Upright last shaft of a turntable's worm reducer, 60 a year. A worm wheel turns it at up to 3.4 rpm, both ways, and a pinion on its upper end drives the table, which makes 0.5 rpm at most.

Heights in mm from the reducer's foot:

- 18 to 41: taper bearing, bore 65
- 50 to 130: wheel hub, bore 70, two opposite keys 20 x 12 x 70
- 130 to 195: loose spacer sleeve, bore 65.2
- 195 to 218: second taper bearing, bore 65
- 227 to 235: oil seal for a 65 shaft, pushed on from above
- 240 to 331: pinion, bore 50, two opposite keys 14 x 9 x 80; its bore ends have 2.5 chamfers. An end washer with two M8 screws, 24 apart, holds it down.

The motor's full torque gives 890 N m here, and the inverter allows half as much again: 1340 N m. On the pinion's 50 mm pitch radius that is 26.8 kN, or 28.5 kN with the teeth's 20° pressure angle, acting at height 315. The lower part runs in oil.

The pinion overhangs the upper bearing, so bending governs. Where the pinion's keyways begin, 28.5 kN acts on a lever of 65 mm against a section modulus of about 10,000 mm³: 185 N/mm², reversing as the shaft turns. I chose 42CrMo4 to leave reserve for the notches there. Sharp corners along the keyways' floors would start cracks and use that reserve up, so all four keyways have a radius of 0.4 mm there, which the keys' chamfered edges clear. The shaft is turned from bar, 311 mm long.

There is one collar, 78 mm across, between the lower bearing and the wheel. Above it the diameters only step down, 70, 65 and 50, so wheel, sleeve, bearing and pinion all go on from the top.

The 70 and 50 seats each end 1 mm short of their hubs. Sleeve and end washer therefore press on the hubs, not on the shaft.

The seal's land is turned 0.06 mm smaller than the bearing seat, so the bearing slides over it, and it ends in a cone that opens the seal's lip.

Paired keyways cut the load on each key to about two thirds, not to half, as two keys never bear quite evenly. The shoulder under the pinion has a 2 mm radius, which the pinion's chamfer clears.

The part in build123d (millimetres):

```python
"""Output shaft. Heights are from the reducer's foot."""

from build123d import *

WORM_Z = 90
B32013 = (65, 100, 23)
OUT_SEAL = (65, 80, 8)
RAMP_DEPTH, RAMP_L = 2, 4  # the lead-in that a seal's lip climbs
LOW_BEARING = 18
TOP_BEARING = 195
HUB_BORE = 70
HUB_L = 80
COLLAR_D = 78
PINION_BORE = 50
PINION_Z = 276
PINION_HUB = 55
PINION_BOSS = 36
SHOULDER_R = 2
END_BOLTS = 24
END_THREAD = 16
HUB_KEY = (20, 12, 70, 7.5)
PINION_KEY = (14, 9, 80, 5.5)
KEY_TURNS = (0, 180)  # hub and pinion have two keys each
KEYWAY_R = 0.4  # along the keyways' floors; DIN 6885 allows it for both key sizes
SLIP = 0.04
TIGHT = 0.02
LEAD_IN = 1
PITCH = {3: 0.5, 4: 0.7, 5: 0.8, 6: 1, 8: 1.25, 10: 1.5, 12: 1.75, 16: 2}
X = Vector(1, 0, 0)
Z = Vector(0, 0, 1)
ORIGIN = (0, 0, 0)
ADD = Mode.ADD
CUT = Mode.SUBTRACT


def at(point, along=Z, x=None):
    """A place whose z axis points along the given way."""
    return Location(Plane(origin=point, z_dir=along, x_dir=x))


def both(size):
    return (-size / 2, size / 2)


def outline(points, plane=Plane.XY, radius=0):
    with BuildSketch(plane) as sketch:
        Polygon(*[p[:2] for p in points], align=None)
        if radius:
            fillet(sketch.vertices(), radius)
    return sketch.sketch


def rounded(points, plane=Plane.XY):
    """An outline whose corners may have a radius as their third number."""
    with BuildSketch(plane) as sketch:
        Polygon(*[p[:2] for p in points], align=None)
        for x, y, *radius in points:
            if radius:
                fillet(sketch.vertices().sort_by_distance((x, y, 0))[0], *radius)
    return sketch.sketch


def tap(size, depth, places, along):
    """Blind tapped holes, drilled three pitches deeper than their thread."""
    core, bottom = (size - PITCH[size]) / 2, depth + 3 * PITCH[size]
    section = outline([(0, 0), (size / 2, 0), (size / 2, depth), (core, depth), (core, bottom), (0, bottom + 0.6 * core)], Plane.XZ)
    add([at(p, along) * Solid.revolve(section.face(), 360, Axis.Z) for p in places], mode=CUT)


def turned(profile, point=ORIGIN, along=Z, mode=ADD):
    """Revolves a profile of (diameter, height) corners, rounded where they have a third number."""
    frame = Plane(origin=point, z_dir=along)
    section = rounded([(d / 2, *rest) for d, *rest in profile], Plane(origin=point, x_dir=frame.x_dir, z_dir=-frame.y_dir))
    return revolve(section, Axis(point, along), mode=mode)


def shaft_profile(start, steps, lead_in=LEAD_IN, root=0):
    """The profile of a shaft from (diameter, end) steps, chamfered at both ends; shoulders may have a root radius."""
    profile = [(0, start), (steps[0][0] - 2 * lead_in, start), (steps[0][0], start + lead_in)]
    for (before, z), (after, _) in zip(steps, steps[1:]):
        profile += [(d, z, root) if root and other - d > 3 * root else (d, z) for d, other in ((before, after), (after, before))]
    diameter, end = steps[-1]
    return [*profile, (diameter, end - lead_in), (diameter - 2 * lead_in, end), (0, end)]


def lip_ramp(diameter, z, along=Z):
    """DIN 3760: the cone at the end of a seal's land over which the seal is pushed on."""
    turned([(diameter - 2 * RAMP_DEPTH, 0), (diameter, 0), (diameter, -RAMP_L)], (0, 0, z), along, CUT)


def oblong(length, width, plane, turn=0):
    with BuildSketch(plane) as sketch:
        SlotOverall(length, width, rotation=turn)
    return sketch.sketch


def keyseat(key, diameter, z, radius=0, turns=(0,)):
    width, height, length, depth = key
    with BuildPart(mode=Mode.PRIVATE) as seat:
        extrude(oblong(length, width, Plane(origin=(diameter / 2 - depth, 0, z), x_dir=Z, z_dir=X)), height)
        if radius:
            fillet(seat.faces().sort_by(Axis.X)[0].edges(), radius)
    add([Rot(0, 0, turn) * seat.part for turn in turns], mode=CUT)


OUTPUT_START, OUTPUT_END = LOW_BEARING + 1, PINION_Z + PINION_HUB - 1
PINION_SEAT = PINION_Z - PINION_BOSS
PINION_KEY_Z = (PINION_SEAT + OUTPUT_END) / 2 + SHOULDER_R
OUTPUT_STEPS = [(B32013[0] + TIGHT, LOW_BEARING + B32013[2]), (COLLAR_D, WORM_Z - HUB_L / 2), (HUB_BORE + TIGHT, WORM_Z + HUB_L / 2 - 1),
                (B32013[0] + TIGHT, TOP_BEARING + B32013[2]), (OUT_SEAL[0] - SLIP, PINION_SEAT), (PINION_BORE + TIGHT, OUTPUT_END)]

with BuildPart() as shaft:
    turned(shaft_profile(OUTPUT_START, OUTPUT_STEPS))
    fillet(shaft.edges().filter_by(GeomType.CIRCLE).sort_by_distance((0, 0, PINION_SEAT))[0], SHOULDER_R)
    lip_ramp(OUT_SEAL[0], PINION_SEAT)
    keyseat(HUB_KEY, HUB_BORE, WORM_Z, KEYWAY_R, KEY_TURNS)
    keyseat(PINION_KEY, PINION_BORE, PINION_KEY_Z, KEYWAY_R, KEY_TURNS)
    tap(8, END_THREAD, [(0, y, OUTPUT_END) for y in both(END_BOLTS)], -Z)

result = shaft.part
```
